- A cooking drum turns inside a fixed front funnel. With the mouth up, liquid runs down the drum's outside towards the gap that leads to the heating coil. This part must throw it off into the funnel.
- Datum: the funnel's floor on the drum's axis; plus is towards the mouth, in mm.
- Drum: 422 outside, stainless 430, up to 250 °C, 37 rpm. The part turns with it.
- Fixed collar round the gap: 436 inside, 439 outside, 18 high.
- Sag, run-out, heat and play move the drum by up to 3.5 against the collar.
- Screw heads stand 3 high on the floor, from radius 242 outwards.
- Grease, salt and daily rinsing. One per drum, 300 drums a year.

Liquid must leave the drum outside the collar, so the part is a ring with a skirt that hangs over it. The skirt's inside radius is 226.5 mm, 7 mm from the collar: twice the 3.5 mm that the drum can move.

The ring's underside lies 26 mm above the floor, 8 mm over the collar. From there the skirt comes down 20 mm, to 6 mm above the floor. It overlaps the collar by 12 mm, and its outside, at radius 228, stays 14 mm short of the screw heads.

A shallow round cap like this is spun from 1.5 mm sheet, with an inside radius of 6 mm at the corner. The bore has 0.2 mm of play on the drum, to which it is welded. I choose stainless 430, as in the drum, so that both grow alike at 250 °C and the seam is not strained.

The part in FreeCAD (millimetres):

```python
"""Slinger. What runs down the wok's outside drips off it, outside the collar.

It is drawn upside down: z = 0 is the ring's underside, 26 above the funnel's floor, and plus z runs along the skirt, away from the mouth.
"""

import FreeCAD as App
import Part
from FreeCAD import Vector

SKIN = 1.5
WOK_R = 207
WOK_T = 4
RUNNING_GAP = 7  # round the wok, to collar and insulation; sag, run-out, heat and play take 3.5 of it
RING_HOLE_R = WOK_R + WOK_T + RUNNING_GAP
SLINGER_H = 20


def rounded_cylinder(radius, bottom, top, fillet):
    """A cylinder about z with its bottom edge rounded."""
    body = Part.makeCylinder(radius, top - bottom, Vector(0, 0, bottom))
    rim = [e for e in body.Edges if abs(e.CenterOfMass.z - bottom) < 1e-6]
    return body.makeFillet(fillet, rim)


SLINGER_R = RING_HOLE_R + SKIN + RUNNING_GAP
SLINGER_BEND_R = 6  # inside radius

outside = rounded_cylinder(SLINGER_R + SKIN, -SKIN, SLINGER_H, SLINGER_BEND_R + SKIN)
inside = rounded_cylinder(SLINGER_R, 0, SLINGER_H + 1, SLINGER_BEND_R)
hole = Part.makeCylinder(WOK_R + WOK_T + 0.2, SKIN + 2, Vector(0, 0, -SKIN - 1))

result = outside.cut(inside).cut(hole)
Part.show(result)
```
